- Fixed half of a drone arm's fold joint.
- Datum: fold pin's centre; x outward, y along the pin, z up.
- Body plates at z -10 and 52, with 3.4 mm holes at x -59.5 and -20, y ±19.5. Walls leave 48.8 mm of width.
- The arm's keel with washers fills y -15 to 15, heel radius 9.5 mm. It swings down 86 degrees, until its pad bears on this block at x -10, z -10 to -5. Raised, its end face, 22 mm wide near the top, bears at x -10, up to z 52.
- Pivot screw 6 mm. Springs on the -y side clamp the keel with 1,200 N; at +y a sliding bush, 9.95 mm, has a 22 x 2 mm flange from y 15; a flat on the flange, 9.8 mm from the pin's axis, lies against this block's front and keeps the bush from turning.
- Upright pins: latch, 8 mm, x -47; stop, 4 mm, x -37.5, y -9.3.
- Three 5.5 mm leads pass through side by side; their seal needs 10 mm of closed tunnel.
- Thrust moment 57 N m. Wet, outdoors. 1,200 a year.

The thrust moment becomes 57 / 0.048 = 1.2 kN on the upper front edge and the same at the pin. I mill the block from 6061-T6 and anodise it; ears, tunnel and pin holes then share one accurate piece.

It is a 55 x 48 x 62 mm box with a 30 x 50 mm tunnel for the leads. The roof is 7 mm thick because it takes the arm's push and both upright pins: 1.2 kN on 22 x 7 mm is 8 MPa. The floor is 5 mm.

The ears are 5 mm thick. Half the pin load on a 6 mm hole gives 600 / 30 = 20 MPa. The +y ear stands 2.5 mm further out, which leaves 0.5 mm beside the bush's flange. Both are reamed in one set-up to stay in line.

M3 threads sit mid-width in the 9 mm cheeks. Openings lighten the cheeks and floor but leave 12 mm closed all round at the mouth for the seal.

CAD program (CadQuery, mm):

```python
"""Hinge block."""

from math import atan, cos, radians, sin, tan
import cadquery as cq

BODY_INSIDE = 62
EAR_R = 10
PIVOT_D = 6
EAR_T = 5
BUSH_D = 10
FLANGE_T = 2
BLOCK_FRONT, BLOCK_REAR, BLOCK_WIDTH = -EAR_R, -65, 48
BLOCK_TOP = BODY_INSIDE - EAR_R
BLOCK_GAP, BLOCK_FLOOR, BLOCK_ROOF, BLOCK_CORNER = 30, 5, 7, 6.5
BLOCK_WINDOW, BLOCK_FLOOR_CUT = (-54, -26), (36, 18)
BLOCK_SCREWS = [(x, y) for x in (-59.5, -20) for y in (-19.5, 19.5)]
BLOCK_THREAD = 9
EARS = (-BLOCK_GAP / 2 - EAR_T, BLOCK_GAP / 2 + FLANGE_T + 0.5)  # where each begins along y; the second leaves room for the bush's flange
LATCH_X, LATCH_TURN = -47, 105
LATCH_TAIL, LATCH_HEAD, LATCH_TAIL_W, LATCH_HEAD_W = -14, 54, 9, 25
LATCH_PIN_D = 8
STOP_PIN_D = 4
LATCH_TAPER = atan((LATCH_HEAD_W - LATCH_TAIL_W) / 2 / (LATCH_HEAD - LATCH_TAIL))
LATCH_FLANK = (LATCH_TAIL_W / 2 - LATCH_TAIL * tan(LATCH_TAPER)) * cos(LATCH_TAPER)
STOP_R = (LATCH_FLANK + STOP_PIN_D / 2) / cos(radians(LATCH_TURN / 2))
STOP_ANGLE = radians(LATCH_TURN / 2 - 90) - LATCH_TAPER
STOP_AT = (LATCH_X + STOP_R * cos(STOP_ANGLE), STOP_R * sin(STOP_ANGLE))
PITCH = {3: 0.5, 4: 0.7, 5: 0.8, 10: 1}
TOP = cq.Workplane(cq.Plane((0, 0, BLOCK_TOP), (1, 0, 0), (0, 0, 1)))
BOTTOM = cq.Workplane(cq.Plane((0, 0, -EAR_R), (1, 0, 0), (0, 0, -1)))


def tapped(body, face, points, d, depth):
    """Blind threads, their core holes three pitches deeper."""
    body = body.copyWorkplane(face).pushPoints(points).hole(d, depth)
    return body.copyWorkplane(face).pushPoints(points).hole(d - PITCH[d], depth + 3 * PITCH[d])


TUNNEL_Z, TUNNEL_H = BLOCK_TOP - BODY_INSIDE / 2 + (BLOCK_FLOOR - BLOCK_ROOF) / 2, BODY_INSIDE - BLOCK_FLOOR - BLOCK_ROOF
BLOCK_LENGTH = BLOCK_FRONT - BLOCK_REAR
BLOCK_MID = (BLOCK_FRONT + BLOCK_REAR) / 2
WINDOW_MID = sum(BLOCK_WINDOW) / 2

tunnel = (
    cq.Workplane("XY")
    .box(BLOCK_LENGTH, BLOCK_GAP, TUNNEL_H)
    .edges("|X")
    .fillet(BLOCK_CORNER)
    .translate((BLOCK_MID, 0, TUNNEL_Z))
)
part = (
    cq.Workplane("XY")
    .box(BLOCK_LENGTH, BLOCK_WIDTH, BODY_INSIDE)
    .translate((BLOCK_MID, 0, BLOCK_TOP - BODY_INSIDE / 2))
    .cut(tunnel)
)

# ears
for y, d in zip(EARS, (PIVOT_D, BUSH_D)):
    ear = (
        cq.Workplane("XZ", origin=(0, y + EAR_T, 0))
        .moveTo(-EAR_R, -EAR_R)
        .lineTo(0, -EAR_R)
        .threePointArc((EAR_R, 0), (0, EAR_R))
        .lineTo(-EAR_R, EAR_R)
        .close()
        .moveTo(0, 0)
        .circle(d / 2)
        .extrude(EAR_T)
    )
    part = part.union(ear)

# window through both cheeks
window = (
    cq.Workplane("XY")
    .box(BLOCK_WINDOW[1] - BLOCK_WINDOW[0], 2 * BLOCK_WIDTH, TUNNEL_H - 1)
    .edges("|Y")
    .fillet(BLOCK_CORNER)
    .translate((WINDOW_MID, 0, TUNNEL_Z))
)
floor_cut = (
    cq.Workplane("XY")
    .box(*BLOCK_FLOOR_CUT, BLOCK_FLOOR + 1, centered=(True, True, False))
    .edges("|Z")
    .fillet(BLOCK_CORNER)
    .translate((WINDOW_MID, 0, -EAR_R))
)
part = part.cut(window).cut(floor_cut)

part = tapped(part, TOP, BLOCK_SCREWS, 3, BLOCK_THREAD)
part = tapped(part, BOTTOM, BLOCK_SCREWS, 3, BLOCK_THREAD)
part = (
    part.copyWorkplane(TOP)
    .pushPoints([(LATCH_X, 0)])
    .cskHole(LATCH_PIN_D, LATCH_PIN_D + 2 * 0.3, 90, depth=BLOCK_ROOF + 1)
)
part = part.copyWorkplane(TOP).pushPoints([STOP_AT]).hole(STOP_PIN_D, BLOCK_ROOF + 4.5)

result = part
```
